A mobile robot carries an 11.5 kg battery in its base, and something must hold it down. The battery is 160 mm wide across the robot. It rests on foam, and other pieces stop it fore and aft.

Two brackets flank it. Take their level tops as the datum. Each has an M5 thread 128 mm from the battery's centre line, and its top reaches out to 141 mm. The battery's top is 75 mm above the datum, and a deck closes the space at 92 mm. A foam pad, 120 mm across the robot and 40 mm wide, goes on the battery; it is 8 mm thick and should be squeezed to 6.

Allow for a jolt that throws the battery up with half its weight, 56 N. The battery must come out for service. Yearly need: 150.

A hat-shaped strap reaches over the battery and down to both brackets, and comes off with two screws. Its underside lies 81 mm above the feet: 75 mm to the battery and 6 mm of squeezed foam. The top ends at 83 mm, 9 mm under the deck.

Inside it is 162 mm wide, 1 mm more than the battery on each side. The feet run out to 138 mm, with 5.5 mm holes at 128 mm.

It is 40 mm wide, like the pad, and 2 mm thick. If the feet were free to turn, the 56 N jolt would bend the middle with 28 N × 98 mm = 2.7 N m. Over a section modulus of 26.7 mm³ that is about 103 MPa, which DC01 stands.

The blank is laser cut and gets four square bends. Zinc plating suffices inside the covers.

CAD program (FreeCAD, mm):

```python
"""Battery strap."""

import FreeCAD as App
import Part
from FreeCAD import Vector

PLATE = 2  # sheet of the light brackets
CLEAR = {2: 2.4, 3: 3.4, 4: 4.5, 5: 5.5, 6: 6.6, 8: 9}  # clearance holes, ISO 273
CHASSIS_Z, CHASSIS_T = 70, 4
CHASSIS_TOP = CHASSIS_Z + CHASSIS_T
WHEEL_D = 170
AXLE_Z = WHEEL_D / 2
ARM_TOP = 22
SPRING_L = 70
SPRING_POCKET = 5
SPRING_Z = AXLE_Z + ARM_TOP - SPRING_POCKET
SEAT_T = 4
TOWER_T = CHASSIS_T
TOWER_UNDER = SPRING_Z + SPRING_L + SEAT_T
BATTERY = (270, 160, 175)
PAD_SET = 6
BATTERY_Z = CHASSIS_TOP + PAD_SET
STRAP_W = 40
STRAP_PLAY = 1
STRAP_BOLT_Y = 128
STRAP_H = BATTERY_Z + BATTERY[2] + PAD_SET - TOWER_UNDER - TOWER_T
X = Vector(1, 0, 0)


def shifted(points, by):
    """A polyline moved to its left, with mitred corners."""
    lefts = [X.cross((b - a).normalize()) for a, b in zip(points, points[1:])]
    pairs = zip(lefts[:1] + lefts, lefts + lefts[-1:])
    return [p + (a + b) * (by / (1 + a.dot(b))) for p, (a, b) in zip(points, pairs)]


def rounded(points, radii):
    """The edges of a polyline with its square corners rounded."""
    edges = []
    start = points[0]
    for before, corner, after, r in zip(points, points[1:], points[2:], radii):
        p = corner + (before - corner).normalize() * r
        q = corner + (after - corner).normalize() * r
        centre = p + q - corner
        middle = centre + (corner - centre).normalize() * r
        edges.append(Part.LineSegment(start, p).toShape())
        edges.append(Part.Arc(p, middle, q).toShape())
        start = q
    edges.append(Part.LineSegment(start, points[-1]).toShape())
    return edges


def section(points, t):
    """The section of a bent sheet that lies to the left of a polyline."""
    ways = [b - a for a, b in zip(points, points[1:])]
    left = [a.cross(b).x > 0 for a, b in zip(ways, ways[1:])]
    far = shifted(points, t)
    near_edges = rounded(points, [2 * t if turn else t for turn in left])
    far_edges = rounded(far, [t if turn else 2 * t for turn in left])
    first = Part.LineSegment(points[0], far[0]).toShape()
    last = Part.LineSegment(points[-1], far[-1]).toShape()
    return Part.Face(Part.Wire(near_edges + [last] + far_edges[::-1] + [first]))


half = BATTERY[1] / 2 + STRAP_PLAY
high = STRAP_H
foot = STRAP_BOLT_Y + 10
t = PLATE
wide = STRAP_W
bolt = STRAP_BOLT_Y
d = 5

path = [(-foot, 0), (-half, 0), (-half, high), (half, high), (half, 0), (foot, 0)]
profile = section([Vector(-wide / 2, y, z) for y, z in path], t)
strap = profile.extrude(Vector(wide, 0, 0))
holes = [Part.makeCylinder(CLEAR[d] / 2, 3 * t, Vector(0, s * bolt, -t)) for s in (-1, 1)]
strap = strap.cut(holes)

result = strap
Part.show(result)
```
